The lead screw of our ring roller pushes down on something that must rock with it, as the screw's lean changes by some 9° over its travel. That something is this part. Datum: its own axis, midway between the frame plates.

The plates are 8 mm thick with inner faces 25 mm either side of the middle, and each has a 16 mm hole. Nothing may stick out beyond their outer faces.

The screw comes in square to the axis. It has a 7.85 mm tip that ends 5 mm past the axis, with a neck 5.5 mm in diameter and 3.6 mm wide centred on the axis, by which it can be kept from lifting out. It bears with a 12 mm land, 7.5 mm above the axis; 1 mm higher it widens to 20 mm. It turns by hand under up to 1.8 kN, greased. Please plan for 3,000 a year.

Rocking calls for two journals, and the screw for a flat seat between them. The shaft is turned from C45, gets one milled flat and two cross holes, and is blackened.

The journals are 15.95 mm in diameter. The 22 mm body between them is 49 mm long, so it has 0.5 mm of play at each end and cannot work its way out. If the journals ended flush with the plates when the shaft is centred, that play would let one stick out by up to 0.5 mm, which is not allowed. So each ends 1 mm inside its plate's outer face, for 64 mm overall, and stays at least 0.5 mm inside when the shaft shifts. With the shaft centred, each carries 900 / (16 x 7) = 8 MPa.

The flat lies 7.5 mm above the axis and is 22 mm long, enough for the screw's 20 mm collar to turn between the uncut ends. Across the shaft it is 16 mm wide and fully supports the 12 mm land.

An 8 mm hole takes the tip. A 3 mm hole for a spring pin crosses it, 4.5 mm off centre. The pin clears the screw's neck by 0.25 mm and overlaps the full tip by 0.9 mm, so the screw turns but stays in.

The part in CadQuery (millimetres):

```python
"""Cross shaft. Its axis is Z, with the origin midway between the plates; +X is up, towards the lead screw."""

import cadquery as cq

PLATE_T = 8
GAP = 50
PLAY = 0.05
CHAMFER = 0.5
CROSS_D, CROSS_L, JOURNAL_D, PAD_AT, PAD_L = 22, 49, 16, 7.5, 22
SPIGOT_D = 8
TIP_PIN = 3
TIP_PIN_AT = 4.5
INSIDE = GAP / 2
OUTSIDE = INSIDE + PLATE_T
JOURNAL_END = OUTSIDE - 1  # the end play must not push a journal out of its plate


def stepped(*steps):
    """Turned lengths (diameter, from, to) with chamfered ends."""
    part = cq.Workplane("XY")
    for diameter, start, end in steps:
        part = part.union(
            cq.Workplane("XY", origin=(0, 0, start)).circle(diameter / 2).extrude(end - start)
        )
    return part.faces("<Z or >Z").edges().chamfer(CHAMFER)


# Rocks in the plates and seats the lead screw's tip
shaft = stepped((JOURNAL_D - PLAY, -JOURNAL_END, JOURNAL_END), (CROSS_D, -CROSS_L / 2, CROSS_L / 2))
pad = cq.Workplane("YZ", origin=(PAD_AT, 0, 0)).rect(CROSS_D, PAD_L).extrude(CROSS_D)
spigot_hole = cq.Workplane("YZ").circle(SPIGOT_D / 2).extrude(CROSS_D, both=True)
pin_hole = (
    cq.Workplane("XZ")
    .center(0, TIP_PIN_AT)
    .circle(TIP_PIN / 2)
    .extrude(CROSS_D, both=True)
)

result = shaft.cut(pad).cut(spigot_hole).cut(pin_hole)
```
